This is the right-hand wall of a flux hopper for 9 kg of dry grains, 1.5 kg a litre, on a welding machine. Datum: its inside face at the front corner, where the upright part meets the funnel; depth runs backward.

- The front wall is flat, at depth 0, and rises 206.
- The back wall's inside is at depth 122 and rises 170; below the datum it leans forward to depth 52 at 120 down.
- This side leans in by 85 over the same 120.
- A sloping floor closes the funnel: 76.4 down at the front, 120 down at depth 52.
- A 10 mm square ledge, 90 long, is joined inside, its top 140 up.
- All joints are welded and must hold dust. Flux must slide off the wall by itself.
- Hands reach over the rim. 400 a year.

Upright part and funnel side come from one sheet with a single bend, which saves a weld along the corner where flux would lodge. The bend is atan(85/120) = 35.3 degrees, so the lower leg stands 54.7 degrees from level, steep enough for dry grains.

Flux 290 mm deep presses with only about 4 kPa. I use 1.2 mm DC01 because it still welds without burning through; strength doesn't ask for more. The inside bend radius is 3 mm.

The laser cuts both slopes at once: the upright leg falls from 206 to 170, and the lower one is 93.6 long at the front and 147.1 at depth 52, where it meets the floor. At the bend the rear edge steps back 0.5 mm, a small relief that the weld fills. The sheet is too limp to tumble, so its rim is dressed by hand with the welds before painting.

The part in FreeCAD (millimetres):

```python
"""Hopper right."""

import math
import FreeCAD as App
import Part
from FreeCAD import Vector

X = Vector(1, 0, 0)
Z = Vector(0, 0, 1)
HOPPER_T = 1.2
HOPPER_BEND_R = 3
HOPPER_HALF, HOPPER_DEPTH, HOPPER_FRONT_H, HOPPER_BACK_H = 111, 122, 206, 170  # inside: half the width, the depth, and how far the walls rise at the front and the back
FUNNEL_H = 120
FUNNEL_HALF = 26
FUNNEL_DEPTH = 52
OUTLET_ANGLE = 40
FUNNEL_FRONT_H = FUNNEL_H - FUNNEL_DEPTH * math.tan(math.radians(OUTLET_ANGLE))


def cos(degrees):
    return math.cos(math.radians(degrees))


def polygon(points):
    return Part.Face(Part.makePolygon([*points, points[0]]))


def bent_wall(upper, lower, angle):
    """A hopper wall whose inside lies on z = 0: an upright leg on +y, and a leg that leans in by angle. Both outlines count from the corner, and leave out their two points on it."""
    setback, half = HOPPER_BEND_R * math.tan(math.radians(angle / 2)), (upper[0][0], upper[-1][0])
    legs = []
    for points, turn, way in ((upper, 0, 1), (lower, angle, -1)):
        outline = [(half[0], setback), *points, (half[1], setback)]
        leg = polygon([Vector(x, way * y, 0) for x, y in outline]).extrude(Z * HOPPER_T)
        leg.rotate(Vector(0, 0, 0), X, turn)
        legs.append(leg)
    section = polygon([
        Vector(half[0], setback, 0),
        Vector(half[1], setback, 0),
        Vector(half[1], setback, HOPPER_T),
        Vector(half[0], setback, HOPPER_T),
    ])
    bend = section.revolve(Vector(0, setback, -HOPPER_BEND_R), X, angle)
    return bend.fuse(legs).removeSplitter()


SIDE_LEAN = math.degrees(math.atan((HOPPER_HALF - FUNNEL_HALF) / FUNNEL_H))
WELD_GAP, CORNER_RELIEF = 0.5, 6  # the corners are closed but for a relief at the bends, which the weld fills

edge = [(HOPPER_DEPTH, HOPPER_BACK_H), (HOPPER_DEPTH, CORNER_RELIEF), (HOPPER_DEPTH - WELD_GAP, CORNER_RELIEF / 2)]

result = bent_wall([(0, HOPPER_FRONT_H), *edge], [(0, FUNNEL_FRONT_H / cos(SIDE_LEAN)), (FUNNEL_DEPTH, FUNNEL_H / cos(SIDE_LEAN))], SIDE_LEAN)
Part.show(result)
```
